Below the filter element of a compressed air filter, water collects while air whirls above it. This part holds the element in place and keeps the whirl from stirring up the water.

Datum: the element's lower end face.
- Element: a porous plastic tube, 19 mm outside, 14 mm inside, 22 mm long. It must be centred and clamped endwise, with no way round its end.
- Fixing: a plastic M6 x 1 post on the axis. It ends 5 mm above the datum and is threaded for 14 mm.
- The filter's wall is 36.6 mm inside; water must run down it freely.
- Removed and refitted by bare hand, about twice a year.
- Water, oil traces, -10 to 60 °C.
- Annual quantity 20,000.

The post stops inside the element, so the nut has to go up to it. A 9 mm sleeve rises 17 mm above the datum and takes 12 mm of the M6 thread. That is plenty for a plastic thread tightened by fingers, and the element's bore stays open around the sleeve.

At its foot a 13.8 mm spigot, 2.2 mm high, centres the element. The face around it, out to 16 mm diameter, presses on the element's end in a narrow ring, so light tightening closes it.

From there the part slopes out like an umbrella to 23.6 mm. It overhangs the element, shelters the water below and leaves a 6.5 mm gap to the wall for water running down. The rim is also what the fingers hold.

I mould it in acetal, which stands water and oil. The underside is hollowed to keep the walls even, and the thread is formed on an unscrewing core.

Round all over, the part would turn with that core, and a smooth rim, 0.8 mm high, would give oily fingers little to hold. So twelve notches, 2 mm wide and 1 mm deep, are cut into the rim from the side and run out on the slope above. Cut up from the lower edge, that depth would break through the rim and leave it sharp; from the side, 0.6 mm of rim stays behind each notch. The mould half that forms the slope holds the part by them until the core is out, and the fingers grip them too.

CAD program (CadQuery, mm):

```python
"""Baffle."""

import cadquery as cq

POST_D = 6
ELEMENT_BORE = 14
BAFFLE_R, BAFFLE_TOP_R, BAFFLE_H = 11.8, 8, 5
NOTCHES, NOTCH_W, NOTCH_DEPTH = 12, 2, 1
SLEEVE_R, SLEEVE_H, SLEEVE_THREAD = 4.5, 17, 14


def section(*corners):
    """Half section in the XZ plane, from corners (r, z) or (r, z, fillet radius)."""
    points = [corner[:2] for corner in corners]
    sketch = cq.Sketch().polygon(points + points[:1])
    for r, z, radius in (corner for corner in corners if len(corner) == 3):
        sketch = sketch.vertices(cq.selectors.NearestToPointSelector((r, z, 0))).fillet(radius).reset()
    return sketch


post, spigot, floor = POST_D / 2, ELEMENT_BORE / 2 - 0.1, SLEEVE_H - SLEEVE_THREAD
profile = section(
    (0, floor), (post, floor), (post, SLEEVE_H), (SLEEVE_R, SLEEVE_H), (SLEEVE_R + 0.2, 2.2, 0.6), (spigot - 0.1, 2.2),
    (spigot, 0), (BAFFLE_TOP_R, 0), (BAFFLE_R, 0.8 - BAFFLE_H), (BAFFLE_R, -BAFFLE_H), (BAFFLE_R - 1.6, -BAFFLE_H),
    (5.6, -0.3, 0.6), (2.5, -0.3, 0.6), (2.3, floor - 1.8, 0.6), (0, floor - 1.8),
)
baffle = cq.Workplane("XZ").placeSketch(profile).revolve(360, (0, 0, 0), (0, 1, 0))
# Notches in the rim hold the part while the thread's core unscrews, and give the fingers a grip
notches = cq.Workplane("XY").polarArray(BAFFLE_R, 180 / NOTCHES, 360, NOTCHES).rect(2 * NOTCH_DEPTH, NOTCH_W).extrude(-BAFFLE_H)
baffle = baffle.cut(notches)

result = baffle
```
